Rear wheel centre for a small display tractor, wanted 60,000 times a year (two per tractor) in the tractor's orange.

Datum: the wheel's middle plane, mm.

- Axle: steel, 2 thick, with a knurl 4.5 long at its end, 2.06 ±0.015 over the crests. Its end lies 1.5 outboard of the datum. The wheel must turn with it and stay on under a 15 N pull.
- Axle housing: ends 3.9 inboard, 4 across. The hub runs against it with 0.2 of play on this side.
- Tyre: soft, 23.3 across its bore and 5.8 wide there, with an inner groove 2 wide in the middle. It is stretched on and must not slide off sideways.
- Wheel load: up to 30 N, at the datum.
- The outer face should look like a dished steel wheel with hub and bolts.

The bore decides whether the wheel stays on, so the ABS rim is moulded along the axle with the bore on a core pin. The bore is 1.98 mm, held to ±0.035 mm, which leaves 0.03 to 0.13 mm of interference on the knurl's diameter. That is closer than usual for a moulding and needs gauging; the loosest fit must be tested at 15 N. At the tightest, the crests stand 6.7% over the bore, and ABS yields at 2 to 3%. They must bite in rather than stretch the hub, whose wall is only 0.9 mm, so this fit must be tried too and the hub checked for splits, at once and again after some weeks.

The bore is blind and 5.2 mm deep, from the hub's end 3.7 mm inboard. Pressing the axle to its floor sets the play, and the 30 N load falls within the gripped length. A 0.2 mm chamfer leads the axle in.

The tyre's seat is 24 mm across, a 3% stretch. A rib 0.7 mm high and 2 mm wide stands in the tyre's groove and holds it sideways. The mould parts and gates on this rib, where the tyre hides both marks.

Dish, bolts and blind eyes all face outward, so they release with the pull. The disc is about 1.2 mm thick.

CAD program (CadQuery, mm):

```python
"""Rear rim."""

import cadquery as cq

CAST_R = 0.4
REAR_TRACK = 33
REAR_RIM_R = 12
AXLE_D = 2
AXLE_L = 36
KNURL, GRIP = 0.06, 0.08  # rolled crests over the wire's diameter, and over the rim's bore
LEAD_IN = 0.2
REAR_HUB = 3.7
AXLE_REACH = (AXLE_L - REAR_TRACK) / 2 + REAR_HUB
REAR_FACE = [(0, 4.9), (0.8, 4.9), (1, 4.7), (1, 3.7), (2, 3.7), (2.1, 3.4), (3.5, 3.4), (3.6, 3.1), (5.1, 3.1), (6.5, 1.9), (6.7, 1.3),
             (9.6, 1.3), (9.7, 1.5), (10.2, 1.5), (10.4, 2.1), (11, 2.1), (11.2, 3.2), (REAR_RIM_R, 3.2)]
REAR_BACK = [(REAR_RIM_R, -3.2), (11.1, -3.2), (10.8, 0.1), (5.9, 0.1), (4.4, 1.9), (2.1, 1.9), (1.9, -REAR_HUB), (0, -REAR_HUB)]
REAR_RIB = (0.7, 2)
REAR_BOLTS = [(1.5, 4, 0.4, 3.85), (2.8, 8, 0.5, 3.65), (4.3, 5, 0.7, 3.45)]
DISH_SEAM_W = 0.3
DISH_SEAM_TURN = 18
DISC_EYE, DISC_EYES, DISC_EYE_R, DISC_EYE_Z, DISC_EYE_D = (1.1, 0.85, 0.6), 5, 8.3, 1, 1.2


def rim(face, back, rib, bolts, shaft_d, reach):
    """A wheel about z, with its outer face up."""
    seat, (rib_h, rib_w) = face[-1][0], rib
    ridge = [(seat, rib_w / 2), (seat + rib_h, rib_w / 2), (seat + rib_h, -rib_w / 2), (seat, -rib_w / 2)]
    corners = [corner for corner in back if corner[1] > -rib_w / 2]
    wheel = (
        cq.Workplane("XZ")
        .polyline(face + ridge + back)
        .close()
        .revolve(360, (0, 0, 0), (0, 1, 0))
        .edges("%CIRCLE")
        .filter(lambda e: (round(e.radius(), 3), round(e.Center().z, 3)) in corners)
        .fillet(CAST_R)
    )
    for radius, count, d, top in bolts:
        wheel = wheel.union(
            cq.Workplane(origin=(0, 0, top)).polarArray(radius, 0, 360, count).circle(d / 2).extrude(-1)
        )
    bore = cq.Workplane(origin=(0, 0, back[-1][1])).circle((shaft_d + KNURL - GRIP) / 2).extrude(reach)
    return wheel.cut(bore).faces("<Z").edges(cq.selectors.RadiusNthSelector(0)).chamfer(LEAD_IN)


wheel = rim(REAR_FACE, REAR_BACK, REAR_RIB, REAR_BOLTS, AXLE_D, AXLE_REACH)

eyes = cq.Workplane(origin=(0, 0, DISC_EYE_Z)).polarArray(DISC_EYE_R, 180 / DISC_EYES, 360, DISC_EYES)
wheel = wheel.union(eyes.eachpoint(lambda loc: cq.Solid.makeCone(*DISC_EYE).moved(loc), True))
wheel = wheel.cut(eyes.circle(DISC_EYE_D / 2).extrude(1))

dish = REAR_FACE[7:10]
seam = (  # seam across the dish
    cq.Workplane("XZ")
    .polyline([(r, z - DISH_SEAM_W / 2) for r, z in dish] + [(r, z + DISH_SEAM_W / 2) for r, z in dish[::-1]])
    .close()
    .extrude(DISH_SEAM_W / 2, both=True)
)
for turn in (0, 180):
    wheel = wheel.cut(seam.rotate((0, 0, 0), (0, 0, 1), DISH_SEAM_TURN + turn))

result = wheel
```
